Pressed on the plain 2.3 mm steel shaft of a small motor, this pinion starts the reduction to a cleaning robot's brush roller. The shaft's end is 12 mm from the motor's face; from that face, a nylon gear of module 0.5 with 62 teeth and −0.35 profile shift occupies 8.5 to 12 mm, on an axis 18 mm away. At about 8,000 rpm the pinion passes 6.5 mN m, with peaks of 32 mN m when hair jams the roller; it must give a 6.2:1 reduction and never slip, and 100,000 are needed a year.

The ratio gives 10 teeth, with +0.35 shift to match the gear and relieve the undercut. That leaves a root diameter of 4.1 mm, so only 0.9 mm of metal surrounds the shaft. A plastic ring that thin would creep and lose its grip at the motor's heat. Free-cutting brass holds its press fit and hobs cleanly.

The bore is 2.28 mm, 0.02 under the shaft, and has a 0.2 mm chamfer at one end to start it straight. No key or flat is needed.

At a jam the tooth force is 0.032 N m / 2.5 mm = 13 N, which is light for brass; the nylon gear is the weaker partner. The pinion is 4 mm long. Flush with the shaft's end, it covers the gear's 3.5 mm face with 0.5 mm to spare.

CAD program (FreeCAD, mm):

```python
"""Roller pinion. Its chamfered end is at z = 0, 8 mm from the motor's face; z points toward the shaft's end."""

import math
import FreeCAD as App
import Part
from FreeCAD import Vector

SHIFT, BACKLASH = 0.35, 0.07
BRUSH_STAGE = (0.5, 10, 56)
PINION_L = 4
PINION_CHAMFER = 0.2
ROLLER_PINION_BORE = 2.28


def polar(r, angle):
    return Vector(r * math.cos(math.radians(angle)), r * math.sin(math.radians(angle)), 0)


def tip_radius(module, teeth, shift):
    return module * (teeth / 2 + 0.9 + shift)


def outline(*corners):
    """A face through these corners; a corner in square brackets is a point on an arc between its neighbours."""
    edges, ring = [], [*corners, corners[0]]
    for k, corner in enumerate(corners):
        if isinstance(corner, list):
            edges.append(Part.Arc(ring[k - 1], corner[0], ring[k + 1]).toShape())
        elif not isinstance(ring[k + 1], list):
            edges.append(Part.LineSegment(corner, ring[k + 1]).toShape())
    return Part.Face(Part.Wire(edges))


def toothed(module, teeth, shift):
    """Involute teeth of 20 degrees, one of them on +x."""
    pitch, pressure = module * teeth / 2, math.radians(20)
    base, tip, root = pitch * math.cos(pressure), tip_radius(module, teeth, shift), pitch - module * (1.25 - shift)
    start = max(base, root)

    def half(r):
        roll = math.acos(min(base / r, 1))
        return math.degrees((module * (math.pi / 2 + 2 * shift * math.tan(pressure)) - BACKLASH) / (2 * pitch) + math.tan(pressure) - pressure - math.tan(roll) + roll)

    corners, middle = [], start + 0.45 * (tip - start)
    for k in range(teeth):
        flank = [[polar(r, 360 * k / teeth + s * half(r)) for r in (root, start, middle, tip)] for s in (-1, 1)]
        rise, fall = ([*([f[0]] if start > root else []), f[1], [f[2]], f[3]] for f in flank)
        corners += rise + fall[::-1]
    return outline(*corners)


bore = ROLLER_PINION_BORE

pinion = toothed(*BRUSH_STAGE[:2], SHIFT).extrude(Vector(0, 0, PINION_L))
pinion = pinion.cut(Part.makeCylinder(bore / 2, PINION_L))
pinion = pinion.cut(Part.makeCone(bore / 2 + PINION_CHAMFER, bore / 2, PINION_CHAMFER))

result = pinion
Part.show(result)
```
